Each plastic door leaf of a parcel robot needs a hard piece for its lock to catch. Measure from the leaf's upper edge downward, and sideways from the middle of the doorway.

On the leaf's inner side are two screw bosses for 2.9 mm tapping screws, 12 mm from the middle, 9.5 and 23.5 mm down, with their faces in one plane. The lock's blade is 34 mm wide, centred on the middle. It drops 5 mm below the leaf's edge, with its rear face 0.5 mm in front of the boss plane. Someone prying at the door pulls with 200 N. The lock's case begins 3.5 mm above the leaf's edge, and the compartment 14 mm behind the boss plane. The neighbouring leaf carries the same piece on the other side of the middle, and mustn't touch it.

The yearly need is 8,000; indoor use.

A flat plate is enough: it lies on the bosses and stands up behind the blade. I laser cut it from mild steel, tumble it because hands reach past it, and zinc plate it.

The blade bears on the top 5 mm, so the load acts about 7 mm above the upper screw. 200 N × 7 mm is 1.4 N m. At that hole, 10.8 mm of the 14 mm width remain, and with 3 mm thickness the stress is about 86 MPa. At 2 mm it would be 194 MPa, close to the 235 MPa yield.

The plate is 14 mm wide and so reaches from 5 to 19 mm off the middle. The blade covers 12 mm of that, and the two keepers stay 10 mm apart. Its upper edge is level with the leaf's and swings 3.5 mm under the lock. At 30 mm long, it runs past the lower screw. The same piece fits all the leaves.

The model, in build123d:

```python
"""Door keeper. Its upper edge, at y = 0, is level with the leaf's; x = 0 is the line of its screws, 12 mm from the doorway's middle.
DOOR_MID, LEAF_TOP and KEEPER_SCREW_Z are heights above the floor, for an upper leaf."""

from build123d import *

DOOR_MID, DOOR_HEIGHT, DOOR_GAP = 504, 233, 3
LEAF_TOP = DOOR_MID + DOOR_HEIGHT - DOOR_GAP / 2
KEEPER = (14, 30, 3)
KEEPER_SCREW_Z = (712, 726)


def pierce(d, points):
    """Round holes in the sketch that is being drawn."""
    with Locations(*points):
        Circle(d / 2, mode=Mode.SUBTRACT)


with BuildPart() as keeper:
    with BuildSketch():
        RectangleRounded(*KEEPER[:2], 1.5, align=(Align.CENTER, Align.MAX))
        pierce(3.2, [(0, z - LEAF_TOP) for z in KEEPER_SCREW_Z])
    extrude(amount=KEEPER[2])

result = keeper.part
```
